The squeegee of a floor scrubber must swing sideways in turns and lift for transport. This part joins the two movements.

Datum is the upright swing axis, at the part's top plane, 97 mm above the floor. A bearing hub, 30 mm across and 37.6 mm long, is set in with its top flush. The lift axis lies crosswise, 55 mm behind and 47 mm below the datum. Its pin is a 10 mm shoulder screw with an M8 end, and the squeegee's fork takes 74 mm on it.

Two fixed pins, 20 mm thick, end the swing at 25° each way. At the stop, a pin's face stands 42.5 mm from the part's centre line, 60 mm behind the axis; the pins reach down to 21 mm below the top plane. A sideways knock of 200 N may come 307 mm behind the axis. Keep 30 mm off the floor. It gets wet daily. We need 200 a year.

A hub above and a fork below suggest a U turned upside down: one web for the hub and two cheeks for the lift pin. It is bent from 5 mm S235, which needs no tool of its own at 200 a year, and powder coated against the wet.

Outside it measures 85 mm, so the cheeks themselves meet the stop pins. The knock becomes 200 × 307 / 60 = 1,023 N there. It lands close under the bend, where the cheek is stiffest. Inside, 75 mm leaves the fork 1 mm of play.

The web has a 30.2 mm hole for the hub, which is welded in. One cheek has a 10.2 mm hole and the other an M8 thread, both made in line after welding, so heat can't put the axis out. The cheeks are 61 mm deep at the lift pin and only 29 mm further forward. Their tips stay 36 mm off the floor.

The model, in CadQuery:

```python
"""Swing bracket. x: to the machine's left, y: rearward from its nose, z: up from the floor. The brief's datum is at (0, 1130, 97)."""

import cadquery as cq

BRACKET_W = 85
BRACKET_T = 5
BRACKET_R = 6.5
SWING_Y = 1130
SWING_WEB_Z = 97
LIFT_Y = 1185
LIFT_Z = 50

FRONT_Y = SWING_Y - 28
TIP_Z = LIFT_Z - 14
LENGTH = LIFT_Y + 16 - FRONT_Y
HEIGHT = SWING_WEB_Z - TIP_Z


def block(width, height, r):
    """A block standing on the level of the cheeks' tips, its upper long edges rounded."""
    return (
        cq.Workplane("XY", origin=(0, FRONT_Y, TIP_Z))
        .box(width, LENGTH, height, centered=(True, False, False))
        .edges("|Y and >Z")
        .fillet(r)
    )


# its cheeks meet the stop pins
bracket = block(BRACKET_W, HEIGHT, BRACKET_R + BRACKET_T).cut(
    block(BRACKET_W - 2 * BRACKET_T, HEIGHT - BRACKET_T, BRACKET_R)
)
bracket = bracket.cut(
    cq.Workplane("YZ")
    .polyline([(1000, 68), (SWING_Y, 68), (LIFT_Y - 16, TIP_Z), (LIFT_Y - 16, 0), (1000, 0)])
    .close()
    .extrude(50, both=True)
)
bracket = bracket.cut(
    cq.Workplane("XY", origin=(0, SWING_Y, SWING_WEB_Z + 1)).circle(30.2 / 2).extrude(-13)
)
for s, d in ((1, 10.2), (-1, 8)):
    bracket = bracket.cut(
        cq.Workplane("YZ", origin=(s * (BRACKET_W / 2 + 1), LIFT_Y, LIFT_Z))
        .circle(d / 2)
        .extrude(-s * (BRACKET_T + 2))
    )

result = bracket
```
